- Carries one motor of a four-rotor aircraft; 4,000 a year.
- Datum: aircraft's centre, x outward along the arm.
- Root: clamped between two flat plates that reach to x = 76, by M4 bolts at x = 38 and 68. The neighbouring arms lie at 90° on both sides and also run in to the centre.
- A screw head, 5.7 across and 1.65 high, hangs from the upper plate at x = 21.6. The arm must come out without disturbing it or the other arms.
- Motor: axis at x = 325, four M4 on a 30 mm circle at 45° to x, bell 50 across. A 5.7 mm screw head on its axis stands 0.65 below its foot and must be reached with a key. The foot draws air at its sides.
- A controller on an 18 mm wide base sits on top at x = 239.
- Loads: 67 N up and 1.6 N m about the motor's axis, changing constantly.
- Rough landings on gravel.

The lift bends the arm hardest at the outer bolt: 67 N × 257 mm = 17.2 N m. With the root 22 mm wide and 10 mm thick, less a 4.2 mm hole, that is 58 MPa. I choose 7075-T6 because the load never stops changing. It is routed from 10 mm plate rolled along the arm, then anodised.

From about x = 103 to 263 the shank is 18 mm wide, which matches the controller's base. The motor rises about 3.2 mm at full lift.

A 6.6 mm slot, open to the centre, passes the hanging screw head with 0.45 mm a side. Once its two bolts are out, the arm slides straight outward. The root's 45° ends stop about 0.3 mm short of the neighbours.

The motor pad is about 36 mm wide at the screws and narrows to about 32 beside the axis, which leaves the foot's air openings partly free. A 10 mm hole gives access to the screw on the axis. Beyond it a tapered guard reaches x = 362, 12 mm past the bell, to take knocks before the bell does.

The model, in FreeCAD:

```python
"""Arm."""

import math
import FreeCAD as App
import Part
from FreeCAD import Vector

CLEAR = {2: 2.2, 3: 3.2, 4: 4.2}  # close clearance holes
WHEELBASE = 650
REACH = WHEELBASE / 2
ROTORS = {"front left": (225, -1, 4), "rear left": (315, 1, 178), "rear right": (45, -1, 178), "front right": (135, 1, 2)}  # arm's bearing, hand (1: anticlockwise), a blade's bearing
ARM_ANGLES = [angle for angle, _, _ in ROTORS.values()]
ARM_T = 10
ARM_W, ROOT_W = 18, 22
WAIST = 30  # half the body's width between two arms
ROOT_X, ROOT_GAP = 10, 0.2  # the roots all but meet at the centre
FORK_W = 6.6  # clears the head of a stack screw, so that an arm pulls out by itself
BOLT_X = (38, 68)
LOBE_X = 76
SHANK_X = (100, 278)
PAD_W, PAD_NECK, GUARD_L, GUARD_W = 36, 31, 37, 8
MOTOR_PCD = 30  # 4215 motor foot: 4 x M4 on a 30 mm circle
SHAFT_HOLE = 10
STACK = 30.5  # the 30.5 x 30.5 M3 board stack


def turned(x, y, angle):
    """The point x, y turned about the origin."""
    return tuple(App.Rotation(Vector(0, 0, 1), angle).multVec(Vector(x, y, 0)))[:2]


def square(side):
    return [turned(side / math.sqrt(2), 0, angle) for angle in ARM_ANGLES]


def outline(corners):
    """A face through (x, y, corner radius)."""
    points = [Vector(x, y, 0) for x, y, _ in corners]
    arcs = []
    for i, p in enumerate(points):
        r = corners[i][2]
        u = (points[i - 1] - p).normalize()
        v = (points[(i + 1) % len(points)] - p).normalize()
        half_angle = u.getAngle(v) / 2
        setback = r / math.tan(half_angle)
        middle = p + (u + v).normalize() * (r / math.sin(half_angle) - r)
        arcs.append((p + u * setback, middle, p + v * setback))
    edges = []
    for i, (start, middle, end) in enumerate(arcs):
        edges.append(Part.Arc(start, middle, end).toShape())
        edges.append(Part.LineSegment(end, arcs[(i + 1) % len(arcs)][0]).toShape())
    return Part.Face(Part.Wire(edges))


def about_x(half):
    return half + [(x, -y, r) for x, y, r in reversed(half)]


MOTOR_HOLES = square(MOTOR_PCD / math.sqrt(2))

corner, ear = WAIST / math.sqrt(2), MOTOR_HOLES[2][0]
half = [(ROOT_X, ROOT_X - ROOT_GAP, 1), (corner + ROOT_GAP / 2, corner - ROOT_GAP / 2, 1), (2 * corner - ROOT_W / 2, ROOT_W / 2, 8),
        (LOBE_X, ROOT_W / 2, 60), (SHANK_X[0], ARM_W / 2, 60), (SHANK_X[1], ARM_W / 2, 120),
        (REACH - ear, PAD_W / 2, 4), (REACH, PAD_NECK / 2, 12), (REACH + ear, PAD_W / 2, 4), (REACH + GUARD_L, GUARD_W / 2, 2)]
arm = outline(about_x(half)).extrude(Vector(0, 0, ARM_T))

# The fork, open towards the centre
fork_x, fork_r = STACK * math.sqrt(2) / 2, FORK_W / 2
fork = Part.Wire([
    Part.LineSegment(Vector(0, -fork_r, -1), Vector(fork_x, -fork_r, -1)).toShape(),
    Part.Arc(Vector(fork_x, -fork_r, -1), Vector(fork_x + fork_r, 0, -1), Vector(fork_x, fork_r, -1)).toShape(),
    Part.LineSegment(Vector(fork_x, fork_r, -1), Vector(0, fork_r, -1)).toShape(),
    Part.LineSegment(Vector(0, fork_r, -1), Vector(0, -fork_r, -1)).toShape(),
])
arm = arm.cut(Part.Face(fork).extrude(Vector(0, 0, ARM_T + 2)))
tips = [e for e in arm.Edges
        if e.BoundBox.ZLength > ARM_T - 0.01
        and abs(abs(e.CenterOfMass.y) - FORK_W / 2) < 0.01 and e.CenterOfMass.x < ROOT_X + 0.01]
arm = arm.makeFillet(1, tips)

holes = [Part.makeCylinder(CLEAR[4] / 2, ARM_T + 2, Vector(x, y, -1))
         for x, y in [(x, 0) for x in BOLT_X] + [(REACH + x, y) for x, y in MOTOR_HOLES]]
holes.append(Part.makeCylinder(SHAFT_HOLE / 2, ARM_T + 2, Vector(REACH, 0, -1)))
arm = arm.cut(holes)

result = arm
Part.show(result)
```
